- Outward half of a toy robot's short left upper arm, between a shoulder joint and a posable elbow.
- Datum: elbow axis in the arm's middle plane; x outward, y back, z up. The inner half meets it at x = 0. A 2.3 × 8 mm screw comes through that half at y = 0, z = 10.2; round it, a socket 5 mm across runs from x = -1.5 to -2.5.
- Shoulder joint: a stem 10 × 10 mm enters from above at z = 18. Its foot, 13 mm in x by 14 mm in y, lies from z 14.7 to 16.2 and must not pull out or turn.
- Forearm: its fork leaves a round space of radius 10.3, out to x = 6.8; round the pivot a shoulder 7.6 mm across stands in to x = 6.5, and this half bears on it. Its pivot, up to 5.05 mm across, passes through along x.
- Elbow range: 0 to 90°. The forearm's end slopes up at 29° behind the axis and down at 45° in front.
- A rubber ring presses on the inner half's elbow face, toward this half.
- Loads: 67 N along the arm; 0.45 N m at the elbow's stops.
- 100,000 a year.

The arm is small, so the wall is 1.6 mm of ABS, and ribs carry the loads. The stem's foot is caught between the shell's top and a rib below it, with about 0.1 mm of play each way at its outer edge, where the draft brings them closest. A pull then bears on the whole top edge, and the notch round the square stem stops it turning.

At the elbow a knuckle of radius 10 and half width 6.5 fits the fork. Its 7.8 mm hub meets the inner half's hub, so the ring's pressure passes straight through and does not squeeze the shells. A rib ties the hub to the screw boss above, and the corners inside have 0.8 mm fillets.

The cuff's lower edge slopes like the forearm's end, so whole walls butt at both stops. At about 12 mm from the axis, 0.45 N m becomes 38 N.

One boss for the screw reaches 2.5 mm past the joint. Everything draws along x from a two-plate mould.

CAD program (FreeCAD, mm):

```python
"""Left upper arm outer. The origin is on the shoulder joint's pivot, so the elbow's axis lies at z = -32."""

import math
import FreeCAD as App
import Part
from FreeCAD import Vector

THIN_WALL = 1.6
RIB = 1.2
DRAFT = 0.7
FAR = 45  # a height that clears every shell
OUT = Vector(1, 0, 0)
PIN_DRAFT, PILOT_DEEP = 0.55, 19  # of core pins
PILOT_D = 1.9
BOSS_D = 4.8
SPIGOT = 1.0
PIVOT_BORE = 5.2
UPPER_ARM = 32
UPPER_ROWS = ((-34, 11, -11.5, 11.5, 3.2, 3.2), (-25, 11.5, -12, 12, 3.2, 3.2), (-19, 11, -12, 12, 3.2, 3.2), (-15, 10, -10.5, 10.5, 3, 3),
              (-11, 7.5, -8, 8, 2.8, 2.8))
JOINT_HALF = 5.5
STEM_HALF = 5
CUFF_Z = -14
ELBOW_R, ELBOW_HALF = 10, 6.5
ELBOW_HEEL = 29  # straight, the back walls of forearm and upper arm butt at this slope; fully bent, their front walls butt at 45 degrees
UPPER_SCREW = (0, -21.8)
UPPER_MEET = -1.5


def spot(u, v, height):
    """The point at (u, v) on the parting plane, raised along the pull. (u, v) is (y, z)."""
    return Vector(height, u, v)


def polygon(corners, grow, height):
    """The wire through corners (u, v), listed anticlockwise, with its sides moved outward by grow."""
    spots = [spot(u, v, height) for u, v in corners]
    points = []
    for k, here in enumerate(spots):
        come = (here - spots[k - 1]).normalize()
        go = (spots[(k + 1) % len(spots)] - here).normalize()
        points.append(here + (come + go).cross(OUT) * (grow / (1 + come.dot(go))))
    return Part.makePolygon([*points, points[0]])


def rect(u0, u1, v0, v1):
    return [(u0, v0), (u1, v0), (u1, v1), (u0, v1)]


def prism(corners, h0, h1, draft=DRAFT, grow=0.0, true_at=None):
    """An outline drawn along the pull. It has its size at h0 (or true_at) and narrows toward h1; a negative draft widens it."""
    slope = math.tan(math.radians(draft))
    wires = [polygon(corners, grow - slope * (h - (h0 if true_at is None else true_at)), h) for h in (h0, h1)]
    return Part.makeLoft(wires, True, True)


def post(at, d, h0, h1, draft=DRAFT):
    """A round post or hole along the pull, d across at h0, narrowing toward h1; a negative draft widens it."""
    height = h1 - h0
    return Part.makeCone(d / 2, d / 2 - height * math.tan(math.radians(draft)), height, spot(*at, h0), OUT)


def lead_in(at, d, level, size=0.3):
    """The chamfer of a hole whose mouth lies at level."""
    return post(at, d + 2 * size + 0.1, level - 0.05, level + size + 0.1, 45)


def bore_of(at, d, mouth, floor):
    """The hole that a core pin leaves: d across behind its lead-in, a little narrower at its floor."""
    return post(at, d, mouth - 0.1, floor, PIN_DRAFT).fuse(lead_in(at, d, mouth))


def rib(corners, top):
    """A rib that stands on a shell's wall and ends at the height top."""
    return prism(corners, top, FAR, -DRAFT)


def boss(at, top, d=BOSS_D, bore=PILOT_D, deep=PILOT_DEEP):
    """A hollow boss that stands on a shell's wall and ends at the height top."""
    return post(at, d, top, FAR, -DRAFT).cut(bore_of(at, bore, top, top + deep))


def eased(rows, step):
    """Rows at even steps, on curves that pass through the given ones and never overshoot them."""
    gaps = [math.hypot(b[0] - a[0], max(abs(v - u) for u, v in zip(a[1:4], b[1:4]))) for a, b in zip(rows, rows[1:])]
    rates = [[(v - u) / h for u, v in zip(a, b)] for a, b, h in zip(rows, rows[1:], gaps)]
    slopes = [rates[0], *([2 * p * q / (p + q) if p * q > 0 else 0 for p, q in zip(a, b)] for a, b in zip(rates, rates[1:])), rates[-1]]
    found, count = [], round(sum(gaps) / step)
    for i in range(count + 1):
        s, k = i * sum(gaps) / count, 0
        while k < len(gaps) - 1 and s > gaps[k]:
            s, k = s - gaps[k], k + 1
        t, h = s / gaps[k], gaps[k]
        found.append([(1 + 2 * t) * (1 - t) ** 2 * a + t * (1 - t) ** 2 * h * p + t * t * (3 - 2 * t) * b + t * t * (t - 1) * h * q
                      for a, b, p, q in zip(rows[k], rows[k + 1], slopes[k], slopes[k + 1])])
    return found


def arch(row, spans=16):
    """Points on the half of a row that lies toward the pull. Its flanks lean in from the parting, for draft."""
    z, half, front, back, full_front, full_back = row
    points, lean = [], 2 * math.sin(math.radians(DRAFT))
    for k in range(spans + 1):
        turn = math.pi * (k / spans - 0.5)
        full, deep = (full_back, back) if math.sin(turn) > 0 else (full_front, -front)
        reach = (abs(math.cos(turn)) ** full + abs(math.sin(turn)) ** full) ** (-1 / full)
        x, y = half * reach * math.cos(turn), deep * reach * math.sin(turn)
        points.append(Vector(x, y * (1 - lean * abs(x) / deep), z))
    return points


def form(rows, inset=0.0, step=3.0):
    """Half of a smooth body through rows, inset under its skin. It reaches a little past its parting."""
    grid, wires = [arch(row) for row in eased(rows, step)], []
    for i, ring in enumerate(grid):
        below, above, last = grid[max(i - 1, 0)], grid[min(i + 1, len(grid) - 1)], len(ring) - 1
        across = [OUT, *(ring[k + 1] - ring[k - 1] for k in range(1, last)), OUT * -1]
        points = [p - t.cross(a - b).normalize() * inset for p, t, a, b in zip(ring, across, above, below)]
        if i in (0, len(grid) - 1):
            level = sum(p.z for p in points) / len(points)
            points = [Vector(p.x, p.y, level) for p in points]
        past = OUT * -(1 + inset / 4)
        curve = Part.BSplineCurve()
        curve.interpolate(Points=[points[0] + past, *points, points[-1] + past],
                          Parameters=[-0.4, *(float(k) for k in range(last + 1)), last + 0.4])
        wires.append(Part.Wire([curve.toShape(), Part.makeLine(curve.EndPoint, curve.StartPoint)]))
    return Part.makeLoft(wires, True, False, False, 8)


ELBOW_AT = (0, -UPPER_ARM)
HEEL_RISE = 20 * math.tan(math.radians(ELBOW_HEEL))
STEM_FOOT = CUFF_Z - THIN_WALL - 0.2


def upper_arm_body(inset):
    side = [(-UPPER_ARM - CUFF_Z, CUFF_Z), ELBOW_AT, (20, HEEL_RISE - UPPER_ARM), (20, CUFF_Z)]
    # the clearance round the elbow has its seam on the side away from the cuff
    clearance = post(ELBOW_AT, 2 * (ELBOW_R + 0.4 + inset), -4, FAR, -DRAFT).rotated(spot(*ELBOW_AT, 0), OUT, 180)
    cuff = form(UPPER_ROWS, inset, 2).common(prism(side, -3, FAR, grow=-inset, true_at=0)).cut(clearance)
    knuckle = post(ELBOW_AT, 2 * (ELBOW_R - inset), -2.5, ELBOW_HALF - inset)
    neck = prism(rect(-7, 7, 2 - UPPER_ARM, CUFF_Z - 1), -2.5, ELBOW_HALF - inset, grow=-inset)
    return cuff.fuse([knuckle, neck]).removeSplitter()


def elbow_corners(shell):
    """Where rim, hub and rib stand on the floor of the elbow's knuckle."""
    floor = ELBOW_HALF - THIN_WALL
    found = []
    for edge in shell.Edges:
        points = edge.discretize(5)
        level = all(abs(p.x - floor) < 0.001 for p in points)
        if level and (points[2] - spot(*ELBOW_AT, floor)).Length < ELBOW_R - THIN_WALL:
            found.append(edge)
    return found


# All that lies behind the parting plane
behind = Part.makeBox(FAR, 600, 600, Vector(-FAR, -300, -300))

# The half of a hollow body that lies toward the pull
shell = upper_arm_body(0).cut(behind).cut(upper_arm_body(THIN_WALL))

# The rib under the arm joint's foot, which lies in the slot between it and the cuff's top
stem_floor = rib(rect(-15, 15, STEM_FOOT - 1.65 - RIB, STEM_FOOT - 1.65), 0.2)

# The hubs of both halves meet, and bear the friction ring's pressure
elbow_hub = post(ELBOW_AT, 7.8, 0, FAR, -DRAFT)

# It ties the elbow's hub to the screw above it and to the rim below
elbow_rib = rib(rect(-THIN_WALL / 2, THIN_WALL / 2, -UPPER_ARM - ELBOW_R, UPPER_SCREW[1] - 2), 0.2)

screw_rib = rib(rect(-1, 1, UPPER_SCREW[1] + 2, STEM_FOOT - 2), 0.4)
screw_boss = boss(UPPER_SCREW, UPPER_MEET - SPIGOT)

# Bosses and ribs end under the middle of the wall
core_side = upper_arm_body(THIN_WALL / 2).fuse(behind)
standing = stem_floor.fuse([elbow_hub, screw_rib, screw_boss, elbow_rib]).common(core_side)
shell = shell.fuse(standing).removeSplitter()

shell = shell.makeFillet(THIN_WALL / 2, elbow_corners(shell))

stem_notch = prism(rect(-JOINT_HALF + 0.4, JOINT_HALF - 0.4, STEM_FOOT - 1, CUFF_Z + 2), -1, STEM_HALF + 0.05)
elbow_bore = bore_of(ELBOW_AT, PIVOT_BORE + 0.2, 0, ELBOW_HALF + 1)

result = shell.cut([stem_notch, elbow_bore])
Part.show(result)
```
